A robot's torch cable, 18 mm thick, passes through the middle of a hollow reducer whose inner shaft spins at up to 2,750 rpm, and it must never touch that shaft. Distances run forward from the rear face of a fixed cover. The spinning bore is Ø36 and reaches from 13 to 85 mm; beyond it comes a Ø46 bore that turns slowly with the forearm. The cover has a Ø34.2 hole on the same axis, and three M4 threads round it on a 46 mm circle. A bracket on the cover's face leaves a Ø62 opening there. The cable slides and twists a little with every move, and is fed in from the rear. Quantity: 300 a year.

What keeps the cable off the shaft is a fixed sleeve, and the space for it is narrow. With 34 mm outside it runs 1 mm clear of the spinning bore all round. A 2 mm wall leaves a 30 mm bore, 12 mm more than the cable.

It reaches 110 mm forward of the cover, which is 25 mm past the fast shaft, so the cable comes out where only the slow bore surrounds it. At the rear the mouth widens to 34 mm, so the cable is not bent over a sharp edge.

Acetal is slippery, so the cable's jacket slides easily, and a light touch against the shaft would do little harm. The piece is turned from tube in two chuckings, which needs no mould. A 56 mm flange, 3 mm thick, fits inside the bracket's opening and takes the three screws.

CAD program (build123d, mm):

```python
"""Guard tube."""

import math
from collections import namedtuple
from build123d import *

X, Y, Z = Vector(1, 0, 0), Vector(0, 1, 0), Vector(0, 0, 1)
Flat = namedtuple("Flat", "name axis at")  # a face right across the piece
Seat = namedtuple("Seat", "name axis at d depth cored lead fit", defaults=(0, 0, False))  # a bore from its mouth; one with a lead-in is a fit too
Holes = namedtuple("Holes", "name axis points d depth kind", defaults=("drill",))  # drill, tap, tap through, ream or sink
BackFaces = namedtuple("BackFaces", "name axis at points d height")  # spot faces behind a wall, cut by a disc that goes in through the bore at "at"
Break = namedtuple("Break", "name axis edges")  # a chamfer along a run of lines and arcs; seen from the spindle, the metal lies on their right


def on(at, axis):
    """The plane at a point, square to an axis."""
    return Plane(origin=at, x_dir=Y if abs(axis.X) > 0.9 else X, z_dir=axis)


def ring(at, axis, count, circle, start=0):
    """The points of a bolt circle."""
    turns = [math.radians(start + 360 * k / count) for k in range(count)]
    return [on(at, axis).from_local_coords((circle / 2 * math.cos(a), circle / 2 * math.sin(a))) for a in turns]


PITCH = {3: 0.5, 4: 0.7, 5: 0.8, 6: 1, 8: 1.25, 10: 1, 14: 2, 16: 2, 32: 1.5}  # M10 is the fine thread of fittings, M32 a cable gland thread to EN 60423
CLEAR = {3: 3.4, 4: 4.5, 5: 5.5, 6: 6.6, 8: 9, 10: 11, 14: 15.5, 16: 18}
EDGE_BREAK, BREAK_OFFSET = 0.8, 1.5  # the chamfer on edges of castings and plates that a hand meets, and how far outside the edge the cutter's point runs
GUARD_D, GUARD_BORE, GUARD_FLANGE, GUARD_CIRCLE, GUARD_L = 34, 30, 56, 46, 110
MODULE = 1
BACKLASH = 0.01


def corner_arcs(corners, inset=0):
    """Start, middle and end of each rounded corner (x, y, radius) of a counter-clockwise outline, moved inward by inset."""
    arcs = []
    for before, here, after in zip(corners[-1:] + corners[:-1], corners, corners[1:] + corners[:1]):
        at = Vector(*here[:2])
        into, out = (at - Vector(*before[:2])).normalized(), (Vector(*after[:2]) - at).normalized()
        turn = math.atan2(into.cross(out).Z, into.dot(out))
        inward, side = Z.cross(into + out).normalized(), math.copysign(1, turn)
        at += inward * (inset / math.cos(turn / 2))
        radius = max(here[2] - side * inset, 1) if len(here) > 2 else 0
        run = radius * math.tan(abs(turn) / 2)
        arcs.append((at - into * run, at + inward * (side * radius * (1 / math.cos(turn / 2) - 1)), at + out * run))
    return arcs


def outline_edges(corners, inset=0):
    arcs, edges = corner_arcs(corners, inset), []
    for (start, middle, end), following in zip(arcs, arcs[1:] + arcs[:1]):
        if (end - start).length > 1e-6:
            edges.append(Edge.make_three_point_arc(start, middle, end))
        if (following[0] - end).length > 1e-6:
            edges.append(Edge.make_line(end, following[0]))
    return edges


def outline(corners, inset=0):
    return Face(Wire(outline_edges(corners, inset)))


def turned(profile, plane=Plane.XY):
    """A half section (radius, height) revolved about the plane's normal."""
    return plane * Solid.revolve(Plane.XZ * outline(profile), 360, Axis.Z)


def rod(at, axis, d, length):
    return Solid.make_cylinder(d / 2, length, on(at, axis))


def drilled_depth(holes):
    """How deep the full diameter of the drill goes."""
    return holes.depth + {"tap": 2 * PITCH.get(holes.d, 0), "tap through": 4 * PITCH.get(holes.d, 0), "ream": 1}.get(holes.kind, 0)


def drill_size(holes):
    return round(holes.d - (PITCH[holes.d] if "tap" in holes.kind else 0.2 if holes.kind == "ream" else 0) + 1e-6, 1)


def hole_section(holes):
    r, core, deep = holes.d / 2, drill_size(holes) / 2, drilled_depth(holes)
    wide = holes.depth + (2 * PITCH[holes.d] if holes.kind == "tap through" else 0)
    point = 0 if holes.kind == "sink" else core * math.tan(math.radians(20))
    return [(0, 0), (r, 0), *([(r, -wide), (core, -wide)] if deep > wide else []), (core, -deep), (0, -deep - point)]


def arc_axis(edge):
    """The axis that an arc turns about, right-handed."""
    return Axis(edge.arc_center, (edge @ 0 - edge.arc_center).cross(edge % 0))


def chips(cut):
    """What a chamfer takes off each edge, and where it runs out at the ends of an open run."""
    deep = EDGE_BREAK + BREAK_OFFSET
    cutter = lambda edge, t: Plane(origin=edge @ t + cut.axis.cross(edge % t) * BREAK_OFFSET, x_dir=cut.axis, z_dir=edge % t)
    wedge = lambda edge, t: cutter(edge, t) * outline([(-deep, 0), (1, 0), (1, deep + 1)])
    taken = [Solid.extrude(wedge(edge, 0), edge @ 1 - edge @ 0) if edge.geom_type == GeomType.LINE else
             Solid.revolve(wedge(edge, 0), math.degrees(edge.length / edge.radius), arc_axis(edge)) for edge in cut.edges]
    if not Wire(cut.edges).is_closed:
        taken += [Solid.revolve(wedge(edge, t), 90, Axis(cutter(edge, t).origin, cut.axis * side)) for edge, t, side in ((cut.edges[0], 0, -1), (cut.edges[-1], 1, 1))]
    return taken


def machine(cuts):
    """Takes the machined features out of the part that is being built."""
    for cut in cuts:
        if isinstance(cut, Flat):
            split(bisect_by=on(cut.at, cut.axis), keep=Keep.BOTTOM)
        elif isinstance(cut, Seat):
            r, lead = cut.d / 2, cut.lead
            mouth = [(r + lead, 0), (r, -lead)] if lead else [(r, 0)]
            add(turned([(0, 0), *mouth, (r, -cut.depth), (0, -cut.depth)], on(cut.at, cut.axis)), mode=Mode.SUBTRACT)
        elif isinstance(cut, BackFaces):
            add([rod(p, -cut.axis, cut.d, cut.height) for p in cut.points], mode=Mode.SUBTRACT)
        elif isinstance(cut, Break):
            add(chips(cut), mode=Mode.SUBTRACT)
        elif isinstance(cut, Holes):
            add([turned(hole_section(cut), on(p, cut.axis)) for p in cut.points], mode=Mode.SUBTRACT)
        else:
            floor = on(cut.path[0], cut.axis)
            path = [floor.to_local_coords(Vector(p)) for p in cut.path]
            with BuildSketch(floor, mode=Mode.PRIVATE) as band:
                Circle(cut.d / 2)
                for a, b in zip(path, path[1:]):
                    SlotCenterPoint((a + b) / 2, b, cut.d)
            extrude(band.sketch, cut.height, dir=cut.axis, mode=Mode.SUBTRACT)


def tooth_flanks(teeth, shift=0, module=MODULE):
    """Radius and half angle of an involute tooth from root to tip; a bevel gear gives the teeth of its back cone."""
    pitch, pressure = module * teeth / 2, math.radians(20)
    base, root, tip = pitch * math.cos(pressure), pitch + module * (shift - 1.25), pitch + module * (shift + 1)
    involute = lambda r: math.tan(a := math.acos(min(base / r, 1))) - a
    half = (module * (math.pi / 2 + 2 * shift * math.tan(pressure)) - BACKLASH) / (2 * pitch) + involute(pitch)
    low = max(base, root)
    return [(r, half - involute(r)) for r in [root] * (root < base) + [low + (tip - low) * k / 6 for k in range(7)]]


def toothed(teeth, flank):
    """The corners of a whole wheel, from the (radius, half angle) of one flank."""
    tooth = [(r, -a) for r, a in flank] + flank[::-1]
    return [(r * math.cos(a + 2 * math.pi * k / teeth), r * math.sin(a + 2 * math.pi * k / teeth)) for k in range(teeth) for r, a in tooth]


def chamfered(profile, size=0.5):
    """A half section with its outside corners broken."""
    out = []
    for before, here, after in zip(*[map(lambda p: Vector(*p), row) for row in (profile[-1:] + profile[:-1], profile, profile[1:] + profile[:1])]):
        into, onward = here - before, after - here
        if here.X > 0 and into.normalized().cross(onward.normalized()).Z > 0.95 and min(into.length, onward.length) > 1.9 * size:
            out += [tuple(here - into.normalized() * size)[:2], tuple(here + onward.normalized() * size)[:2]]
        else:
            out.append((here.X, here.Y))
    return out


GUARD_SECTION = chamfered([(GUARD_BORE / 2 + 2, -3), (GUARD_FLANGE / 2, -3), (GUARD_FLANGE / 2, 0), (GUARD_D / 2, 0), (GUARD_D / 2, GUARD_L), (GUARD_BORE / 2, GUARD_L), (GUARD_BORE / 2, 1)])
GUARD_CUTS = [Holes("screw holes", -Z, ring((0, 0, -3), Z, 3, GUARD_CIRCLE, 30), CLEAR[4], 4)]
half_section = GUARD_SECTION
cuts = GUARD_CUTS
gear = None

with BuildPart() as piece:
    with BuildSketch(Plane.XZ):
        Polygon(*half_section, align=None)
    revolve(axis=Axis.Z)
    if gear:
        teeth, shift, start, end = gear
        flank = tooth_flanks(teeth, shift)
        with BuildSketch(Plane.XY.offset(start)):
            Circle(flank[-1][0] + 2)
            Polygon(*toothed(teeth, [*flank[:-1], (flank[-1][0] + 0.02, flank[-1][1])]), align=None, mode=Mode.SUBTRACT)
        extrude(amount=end - start, mode=Mode.SUBTRACT)
    machine(cuts)

result = piece.part
```
